The input of a strain wave gear bends a ball bearing oval, and this part gives it that shape. Positions are back from its front face.

- Inner race: 26.9 mm bore and 28.5 outside when round, 5 mm wide, pressed on from the front. The toothed rim over the bearing must move 0.3 mm out and in. On the long axis 0.022 mm of radial play comes first.
- Input hub: 15 mm across, passing through, up to 0.3 mm off centre in any direction.
- Coupling ring, at 5.6 mm: two opposite lugs point forward, 3.96 mm wide and 1.8 high, from 7.85 to 10.9 mm radius. They drive the part with up to 1.3 N·m and slide radially.
- A washer 20.4 mm across rubs on the front face.
- Our grinders make only round and flat surfaces.
- Greased; 10,000 a year.

The long radius follows from the stroke: 13.45 + 0.022 + 0.3 = 13.77 mm. The short one, 13.14, is set so that the girth equals that of a circle 0.012 over the race's bore. The race then sits tight at about 90 MPa of hoop stress.

C45 is turned and the oval milled with stock on it. The oval is then ground outside, by a shop with a CNC cam grinder. Ours could only piece it together from round arcs, each with its own setting off centre, which is too slow for 10,000 a year.

A shoulder 28.2 mm across and 0.6 thick stops the race. The bore is 15.6, which gives the hub 0.3 mm all round. Two slots, 4 mm wide and 2 deep, take the lugs with 0.04 of play. They run out to 12.3 mm radius and leave 0.8 mm of wall under the race, so I put them on the short axis, where the balls carry nothing. Bore and slots have 0.3 mm lead-ins.

A wheel can't grind the oval into a sharp corner at the shoulder, and the race's edge chamfer of 0.12 mm is too small to clear what a worn wheel leaves there. So the wheel runs out into a groove at the shoulder's foot, 0.5 mm wide and turned to 25.9 across. That is 0.19 mm below the oval on the short axis, and leaves 0.6 mm of wall over the slots.

The model, in CadQuery:

```python
"""Plug."""

import cadquery as cq

MODULE = 0.3
STROKE = MODULE  # radial travel of the rim over the balls, each way
RACE_SLIP = 0.02  # the generator slides into the cup by hand
INNER_RACE_BORE = 26.9
INNER_RACE_W = 5
BALL_PLAY = 0.006  # at each groove, held by sorting races and balls; the plug's fit takes up half of it
PLUG_FIT = 0.012  # the oval's girth is that of a circle so much over the race's bore: 90 MPa of hoop stress
PLUG_LONG_R = (INNER_RACE_BORE + RACE_SLIP) / 2 + 2 * BALL_PLAY + STROKE
PLUG_SHORT_R = INNER_RACE_BORE + PLUG_FIT - STROKE**2 / INNER_RACE_BORE - PLUG_LONG_R
PLUG_SHOULDER_D = 28.2
PLUG_SHOULDER_T = 0.6
PLUG_GROOVE_D = 25.9  # at the shoulder's foot, where the grinding wheel runs out
PLUG_GROOVE_W = 0.5
PLUG_T = INNER_RACE_W + PLUG_SHOULDER_T
FLOAT = 0.3  # the motor shaft may be this far off the gear's axis
SLOT_W = 4
SLOT_DEPTH = 2
SLOT_END_R = 12.3
SLOT_CORNER_R = 1.1  # left by a 2 mm end mill
HUB_D = 15
PLUG_BORE = HUB_D + 2 * FLOAT  # the hub meets it at the end of its float
EDGE = 0.3  # lead-in on bores and spigots

plug = (
    cq.Workplane("XY")
    .ellipse(PLUG_LONG_R, PLUG_SHORT_R)
    .extrude(-INNER_RACE_W)
    .faces(">Z")
    .edges()
    .chamfer(EDGE)
)

# Groove for the grinding wheel, cut before the shoulder closes it
groove = (
    cq.Workplane("XY", origin=(0, 0, -INNER_RACE_W))
    .circle(PLUG_SHOULDER_D / 2)
    .circle(PLUG_GROOVE_D / 2)
    .extrude(PLUG_GROOVE_W)
)
shoulder = (
    cq.Workplane("XY", origin=(0, 0, -INNER_RACE_W))
    .circle(PLUG_SHOULDER_D / 2)
    .extrude(-PLUG_SHOULDER_T)
)
plug = (
    plug.cut(groove)
    .union(shoulder)
    .faces(">Z")
    .workplane(origin=(0, 0, 0))
    .hole(PLUG_BORE)
    .edges(cq.selectors.RadiusNthSelector(0))
    .chamfer(EDGE)
)

# The slots lie on the short axis, where the balls carry nothing
slot = cq.Sketch().rect(SLOT_W, 2 * SLOT_END_R).vertices().fillet(SLOT_CORNER_R).reset()
slot_mouth = (
    cq.Sketch()
    .rect(SLOT_W + 2 * EDGE, 2 * (SLOT_END_R + EDGE))
    .vertices()
    .fillet(SLOT_CORNER_R + EDGE)
    .reset()
)
bottom = cq.Workplane("XY", origin=(0, 0, -PLUG_T))
plug = plug.cut(bottom.placeSketch(slot).extrude(SLOT_DEPTH, combine=False))
plug = plug.cut(bottom.placeSketch(slot_mouth).extrude(EDGE, taper=45, combine=False))

result = plug
```
